- Three of these hold one round deck above another inside a home robot, with the main battery standing between them.
- Datum: the lower deck's top face, on the robot's axis. The upper deck's underside is at z = 150.
- Both decks are 3 mm thick, with 4.5 mm holes for M4 × 12 screws at radius 56, at 10°, 130° and 250°.
- The battery's flat side can come within 4.8 mm of two of the columns' centre lines.
- Worst load: a 13 N level push at the robot's head, 508 mm above the lower deck, at which the robot starts to tip.
- Dry, indoors. The decks must stay parallel.
- Needed: 3,000 a year.

Each column is bright round bar in aluminium 6061-T6, sawn a little long, faced square at both ends to 150 ± 0.05 mm, then drilled and tapped M4 at both ends. The facing keeps the decks parallel: columns 0.1 mm apart in length tilt the upper deck by at most 0.1/84, or 0.07°. Sawn ends alone would be neither square nor alike enough.

The battery sets the diameter: 8 mm bar leaves 0.8 mm beside the pack at its nearest, and 10 mm bar would touch it.

The push makes 13 × 0.508 = 6.6 N m at the lower deck. Over the triangle's 84 mm depth, that puts 79 N on one column. Its share of the side force, 4.3 N with a 75 mm lever, adds 325 N mm of bending. In the tapped end, the weakest section, this comes to 79/37.7 + 325/47 = 9 MPa.

The screws reach 9 mm past the deck. The thread is 12 mm deep and the drilling 15, so they clamp before they bottom.

CAD program (CadQuery, mm):

```python
"""Column, drawn about its own axis, which stands 56 mm from the robot's; z = 0 is the lower deck's top face."""

import cadquery as cq

COLUMN_D = 8
COLUMN_L = 150

COLUMN_THREAD = 12
COLUMN_DRILL = 15
length = COLUMN_L

r, point = COLUMN_D / 2, COLUMN_DRILL + 1
end = [(0, point), (1.65, COLUMN_DRILL), (1.65, COLUMN_THREAD), (2, COLUMN_THREAD), (2, 0), (r, 0)]
rod = (
    cq.Workplane("XZ")
    .polyline(end + [(x, length - z) for x, z in reversed(end)])
    .close()
    .revolve(360, (0, 0, 0), (0, 1, 0))
)

result = rod
```
